In a 5:1 planetary reducer, this part gathers the load of three planets and delivers 6.4 N m at 600 rpm, both ways; 400 a year. Heights are from the lower face of the lower of its two 17×35×10 bearings, which sit at 0 to 10 and 11.5 to 21.5 with a support ring between. The planets, 17.4 across and 10 wide with a 0.5 washer on each side, turn on 6 mm pins at radius 13.5, between −18 and −6.8. A 12 mm sun reaches up among them to −7.2. The fixed ring's teeth leave 42 across. A cover 3 thick will support the pins' lower ends. A 16 mm lip seal lies at 22.5 to 29.5. Above it a socket of 14 bore, 30 to 41.5 up, slit and clamped on the shaft by a collar, takes the drive through a 5 mm key, and a spring in it presses down with 65 N.

I make planet cage and output shaft in one piece, which saves a joint and keeps the pins true to the bearings. It is turned from 42CrMo4, and the journals are ground.

The cage is 40 across. Three 19 mm pockets and a 14 mm centre hole are milled into it, and what is left between them forms three posts 11.2 high: planet, two washers and 0.2 of play. Each post has an M3 thread for the cover. The plate behind is 5.8 thick and holds the pins by a 0.02 press.

The shaft steps down as the bearings go on: 17 for both seats, a circlip groove, 16 for the seal, then 13.98 for the socket. The bearings therefore pass the seal's land freely. That land is induction-hardened and ends in a 30 degree ramp for the lip. The keyway runs out at the shaft's end. Torsion there is about 12 MPa before the keyway's effect.

The part in FreeCAD (millimetres):

```python
"""Carrier. Its z = 0 is the lower end of the posts, at -18 in the brief; the Z_ constants count from the reducer's motor face."""

import FreeCAD as App
import Part
from FreeCAD import Vector
from math import cos, dist, radians, sin, tan

LEAD, EDGE = 0.5, 0.3  # lead-in chamfer, broken edge
CLOSE = 0.02
PRESS = 0.02  # interference of a press fit
TIGHT = 0.012  # interference of a bearing seat
RAMP = 30  # degrees of the lead-in that opens a seal's lip
RELIEF_W, RELIEF = 1.1, 0.4  # undercut at a ground shoulder: width, diameter less
PITCH = {3: 0.5, 4: 0.7, 5: 0.8, 6: 1}  # ISO metric coarse
B6003 = (17, 35, 10)  # open, runs in the reducer's grease
CARRIER_SEAL = (16, 40, 7)
THRUST, SUPPORT_RING = (6, 12, 0.5), (17, 24, 1.5)  # DIN 988
CIRCLIP = {17: (16.2, 1.1, 1, 2.3, 3.8), 20: (19, 1.3, 1.2, 2.6, 4), 35: (37, 1.6, 1.5, 3.4, 5.4), 37: (39, 1.6, 1.5, 3.6, 5.4)}
PLANET_PIN = (6, 20)
KEY_W = 5
KEY_SEAT = 3
STAGE_M = 0.6
SUN_Z = 18
PLANET_Z = 27
PLANETS = 3
PLANET_W = 10
ORBIT_R = STAGE_M * (SUN_Z + PLANET_Z) / 2
Z_CARRIER = 41.5
CARRIER_D = 40
PLANET_PLAY = 0.2
CARRIER_PLATE = 5.8
CARRIER_SHOULDER_D = 20
CARRIER_SHOULDER_H = 1
POST_H = PLANET_W + 2 * THRUST[2] + PLANET_PLAY
PLANET_ROOM_D = 19
SUN_ROOM_D = 14
SUN_ROOM_H = POST_H + 1
POST_PCD = 31
POST_THREAD = 6.5
SHAFT_D, SHAFT_L, CARRIER_L = 14, 12.5, 59  # the keyed end, and the whole length
CLIP_LAND = 1  # of the bearing seat, beyond the circlip; the seal's land above it is thinner, so the bearings pass it freely
Z_CARRIER_BEARING = Z_CARRIER + POST_H + CARRIER_PLATE + CARRIER_SHOULDER_H
Z_FLANGE_CLIP = Z_CARRIER_BEARING + B6003[2]
Z_UPPER_BEARING = Z_FLANGE_CLIP + SUPPORT_RING[2]


def polar(r, angle):
    return r * cos(radians(angle)), r * sin(radians(angle))


def ring_of(pcd, count, first=0):
    return [polar(pcd / 2, first + 360 * k / count) for k in range(count)]


PIN_HOLES = ring_of(2 * ORBIT_R, PLANETS)
POST_HOLES = ring_of(POST_PCD, PLANETS, 180 / PLANETS)


def core_depth(size, thread):
    """A blind thread's core hole runs three pitches further."""
    return thread + 3 * PITCH[size]


def tapped(size, thread, at):
    return [
        Part.makeCylinder(size / 2, thread, at),
        Part.makeCylinder((size - PITCH[size]) / 2, core_depth(size, thread), at),
    ]


def chamfered(corners):
    """The points (diameter, z) of a half section whose corners are (diameter, z) or (diameter, z, chamfer)."""
    points = []
    for k, (d, z, *size) in enumerate(corners):
        for other in (corners[k - 1], corners[(k + 1) % len(corners)]) if size else ():
            share = size[0] / dist((d / 2, z), (other[0] / 2, other[1]))
            points.append((d + (other[0] - d) * share, z + (other[1] - z) * share))
        if not size:
            points.append((d, z))
    return points


def half_section(corners):
    points = [Vector(d / 2, 0, z) for d, z in chamfered(corners)]
    return Part.Face(Part.makePolygon(points + points[:1]))


def groove(seat, z):
    """The corners of a circlip groove that starts at z."""
    d, width = CIRCLIP[round(seat)][:2]
    return [(seat, z), (d, z), (d, z + width), (seat, z + width)]


def undercut(d, z):
    """The corners of the relief in a seat whose shoulder is at z, from the shoulder on."""
    return [(d - RELIEF, z), (d - RELIEF, z + RELIEF_W), (d, z + RELIEF_W)]


def ramp(land, end, z):
    """The corners of a seal's lead-in, from the diameter land down to the diameter end at z."""
    return [(land, z - (land - end) / 2 / tan(radians(RAMP))), (end, z)]


SEAT_6003 = B6003[0] + TIGHT
CARRIER_SEAT, CARRIER_CLIP, CARRIER_STEP = Z_CARRIER_BEARING - Z_CARRIER, Z_UPPER_BEARING + B6003[2] - Z_CARRIER, CARRIER_L - SHAFT_L
CARRIER_SEAT_END = CARRIER_CLIP + CIRCLIP[B6003[0]][1] + CLIP_LAND
CARRIER_LAND = [(SEAT_6003, CARRIER_SEAT_END), (CARRIER_SEAL[0], CARRIER_SEAT_END + EDGE), *ramp(CARRIER_SEAL[0], SHAFT_D - CLOSE, CARRIER_STEP)]
CARRIER_SECTION = [
    (0, 0), (CARRIER_D, 0, EDGE), (CARRIER_D, POST_H + CARRIER_PLATE, EDGE), (CARRIER_SHOULDER_D, POST_H + CARRIER_PLATE),
    (CARRIER_SHOULDER_D, CARRIER_SEAT), *undercut(SEAT_6003, CARRIER_SEAT), *groove(SEAT_6003, CARRIER_CLIP), *CARRIER_LAND,
    (SHAFT_D - CLOSE, CARRIER_L, LEAD), (0, CARRIER_L)]
KEYWAY_L = SHAFT_L + KEY_W  # it runs out at the shaft's end; the key fits it to P9, and socket and collar shut it in


def keyway():
    x, y = SHAFT_D / 2 - KEY_SEAT, (KEY_W - PRESS) / 2
    start, end = CARRIER_STEP + y, CARRIER_STEP + KEYWAY_L
    a, b, c, d = Vector(x, -y, end), Vector(x, -y, start), Vector(x, y, start), Vector(x, y, end)
    outline = Part.Wire([
        Part.LineSegment(a, b).toShape(),
        Part.Arc(b, Vector(x, 0, CARRIER_STEP), c).toShape(),
        Part.LineSegment(c, d).toShape(),
        Part.LineSegment(d, a).toShape(),
    ])
    return Part.Face(outline).extrude(Vector(KEY_W, 0, 0))


carrier = half_section(CARRIER_SECTION).revolve(Vector(0, 0, 0), Vector(0, 0, 1), 360)

cuts = [Part.makeCylinder(SUN_ROOM_D / 2, SUN_ROOM_H)]
for x, y in PIN_HOLES:
    cuts.append(Part.makeCylinder(PLANET_ROOM_D / 2, POST_H, Vector(x, y, 0)))
    cuts.append(Part.makeCylinder((PLANET_PIN[0] - PRESS) / 2, CARRIER_L, Vector(x, y, 0)))
for x, y in POST_HOLES:
    cuts += tapped(3, POST_THREAD, Vector(x, y, 0))
cuts.append(keyway())

for tool in cuts:
    carrier = carrier.cut(tool)

result = carrier.removeSplitter()
Part.show(result)
```
